- Plain bearing for the small shafts in a servo's gear train. Each servo has four, so 40,000 a year.
- Two hold the ends of a fixed steel pin, 2 mm h6, which is slipped in by hand. The pin's ends have a 0.2 mm chamfer, and the more heavily loaded end may stop 0.2 mm short of the bush's far end. The other two carry ground steel journals, 1.98 mm across and 1.9 mm long, which turn at up to 1,100 rpm.
- The same part must serve all four places.
- A gear's end rubs on the face where the shaft enters.
- It sits in a boss of a moulded, glass-filled nylon shell. The boss is at least 5 mm across, and 2.3 mm of depth is free. At one of the four places, one side of the boss is cut away to 2 mm from the bush's axis. It must neither creep out nor shift sideways.
- Up to 100 N across the shaft, at the fixed pin.
- Greased once, for life.

One size fits both shafts: a 2.01 mm bore lets the 2 mm pin slip in and gives the journals 0.03 mm to run in. Phosphor bronze suits hardened steel with little grease, and the piece turns from rod and is reamed in the same holding.

It is 2 mm long. Its own chamfer, the pin's and the 0.2 mm that the pin may fall short leave 1.45 mm to bear, so 100 N over 2 x 1.45 mm makes 34 MPa, and that is at the pin, which doesn't turn. The outside is 3 mm, which leaves 1 mm of nylon in a 5 mm boss, and 0.5 mm where one boss is cut away.

The nylon is moulded round the bush, since a press fit in plastic relaxes. A groove in the middle, 0.6 mm wide and 0.15 mm deep, fills with plastic and locks it endways. The mouth has a 0.15 mm chamfer to guide the shaft in; the face round it stays flat for the gear.

The model, in CadQuery:

```python
"""Pin bush."""

import cadquery as cq

BUSH_D = 3
BUSH_L = 2
BUSH_BORE = 2.01
BUSH_LEAD_IN = 0.15
BUSH_GROOVE, BUSH_GROOVE_D = 0.6, 2.7  # keys it into the moulding


def plain_bush(outside, bore, length):
    """Its thrust face is z = 0; the pin enters from there."""
    return (
        cq.Workplane("XY")
        .circle(outside / 2)
        .extrude(length)
        .faces(">Z")
        .edges()
        .chamfer(BUSH_LEAD_IN)
        .faces(">Z")
        .workplane()
        .hole(bore)
        .faces("<Z")
        .edges(cq.selectors.RadiusNthSelector(0))
        .chamfer(BUSH_LEAD_IN)
    )


groove = (
    cq.Workplane("XY")
    .workplane(offset=(BUSH_L - BUSH_GROOVE) / 2)
    .circle(BUSH_D)
    .circle(BUSH_GROOVE_D / 2)
    .extrude(BUSH_GROOVE)
)

result = plain_bush(BUSH_D, BUSH_BORE, BUSH_L).cut(groove)
```
